- Seals and grips ten separate leads where a welding robot's harness enters a housing or is clamped to the arm.
- Leads: one of 7 mm, one of 6, two of 5, five of 4 and one of 3.5.
- It sits in a gland or between two half shells. The gland closes round it to a 37 mm bore over 20 mm of length, the shells over the middle 16.
- Before closing there is room for 39 mm.
- The same leads pass four of these in a row, and must not cross between them.
- Sealing IP54, with oil mist and dust; the harness flexes just outside.
- 1,600 a year.

A lead that is only bundled leaves gaps which no gland can close, so each gets a hole of its own size. The 7 mm lead runs in the middle and the other nine on an 11.5 radius, 40° apart. The thinnest rubber between two holes is then 2.9 mm. One fixed pattern for all four places keeps the leads in order, as long as all four face the same way. An insert turned end for end mirrors the pattern, and the leads cross. So the fitter checks that, seen from one end of the harness, the 3.5 mm hole lies on the same side of the 6 mm one in all four, and counts the like holes from there.

The block is 39 across and 20 long. Closing it to 37 takes away π/4 × (39² − 37²) = 119 mm² of section, and the rubber can only move inward on to the leads or out at the ends. So the same squeeze seals and grips.

NBR stands the oil. Straight holes through a plain cylinder suit a simple mould with ten core pins, and the flash stays on an end face, away from the sealing surfaces.

CAD program (build123d, mm):

```python
"""Harness insert."""

import math
from build123d import *

def polar(radius, angle):
    return radius * math.cos(math.radians(angle)), radius * math.sin(math.radians(angle))


HARNESS_D = 38
SLEEVE_BORE = HARNESS_D - 1
HARNESS_LEADS = (7, 6, 4, 5, 4, 4, 5, 4, 4, 3.5)  # one in the middle and nine round it
HARNESS_LANES = [(0, 0), *(polar(11.5, 360 * k / (len(HARNESS_LEADS) - 1)) for k in range(len(HARNESS_LEADS) - 1))]
INSERT_D = SLEEVE_BORE + 2
INSERT_LENGTH = 20

with BuildPart() as insert:
    with BuildSketch():
        Circle(INSERT_D / 2)
        for lane, d in zip(HARNESS_LANES, HARNESS_LEADS):
            with Locations(lane):
                Circle(d / 2, mode=Mode.SUBTRACT)
    extrude(amount=INSERT_LENGTH)

result = insert.part
```
